In the ankles of a walking robot, this shaft takes the turning of a belt pulley to the wave generator of a strain wave gear, at up to 2,800 rpm and 1.2 N m, with 100 N of belt pull acting 15.5 mm outside the face of the plate that carries the gear. Counted from that face, outward positive, the pulley (8 mm bore) has its set screw at +5 mm, an 8 × 16 × 5 ball bearing lies from −6 to −1, the wave generator (8 mm bore, set screws at −16.85) from −19.2 to −7.3, a disc with an 8.5 mm bore from −40.5 to −33.3, and a 5 × 11 × 5 bearing, with an inner ring 6.9 across, from −45.5 to −40.5. The gear is greased and closed, and four shafts are needed a year.

Two bearings, a pulley and a wave generator in a row ask for a stepped shaft, turned from 42CrMo4 bright bar, one end after the other. The main diameter is 8 mm. At the outer bearing the belt bends it with 100 N × 19 mm, which gives 38 MPa.

A 10 mm collar, 1.1 thick, sets the wave generator's height and stays 0.2 clear of the outer bearing, so the shaft floats there and only the small bearing locates it. Below the wave generator the shaft drops to 6.5 mm. That passes the disc's bore with 1 mm all round, and rests on the small bearing's inner ring alone. The last journal is 4.98 mm: it slips in with retaining compound, so no press force goes through the balls.

Two flats, 0.5 deep, take the pulley's set screw and one of the wave generator's. The pulley's flat runs out to the shaft's end.

The part in CadQuery (millimetres):

```python
"""Input shaft 20."""

import cadquery as cq

LEAD = 0.5
BALL_BEARING = {685: (5, 11, 5, 6.9), 688: (8, 16, 5, 10.6), 3804: (20, 32, 10, 23.8), 6902: (15, 28, 7, 19.2)}  # bore, outside, width, inner ring
COVER_T = 7
SHAFT_D = 8
SHAFT_END = 16.5
SET_SCREW_Z = 5
FLAT = 0.5
DISC_SPIGOT = 2
END_FLOAT = 0.2
SLIP = 0.02

ring_w, cup, wave_hub_h, disc_t = 7.5, 28.8, 4.7, 2.7
ring_low = -COVER_T - ring_w
cup_low = -COVER_T - cup
bearing_top = cup_low - disc_t
hub_top = bearing_top - DISC_SPIGOT
set_screw_z = ring_low - wave_hub_h / 2

r, journal, collar, end = SHAFT_D / 2, (BALL_BEARING[685][0] - SLIP) / 2, 1 - COVER_T - END_FLOAT, hub_top - 5


def flat(z0, z1):
    """The cutter for a set screw's flat on the +X side."""
    return (
        cq.Workplane("XY", origin=(r - FLAT, 0, z0))
        .box(FLAT, 2 * r, z1 - z0, centered=(False, True, False))
    )


shaft = (
    cq.Workplane("XZ")
    .polyline([
        (0, SHAFT_END),
        (r - LEAD, SHAFT_END),
        (r, SHAFT_END - LEAD),
        (r, collar),
        (5, collar),
        (5, -COVER_T - 0.3),
        (r, -COVER_T - 0.3),
        (r, ring_low - 7 + LEAD),
        (r - LEAD, ring_low - 7),
        (3.25, ring_low - 7),
        (3.25, hub_top),
        (journal, hub_top),
        (journal, end + LEAD),
        (journal - LEAD, end),
        (0, end),
    ])
    .close()
    .revolve(360, (0, 0, 0), (0, 1, 0))
    .cut(flat(SET_SCREW_Z - 2.5, SHAFT_END))
    .cut(flat(set_screw_z - 2.5, set_screw_z + 2.5))
)

result = shaft
```
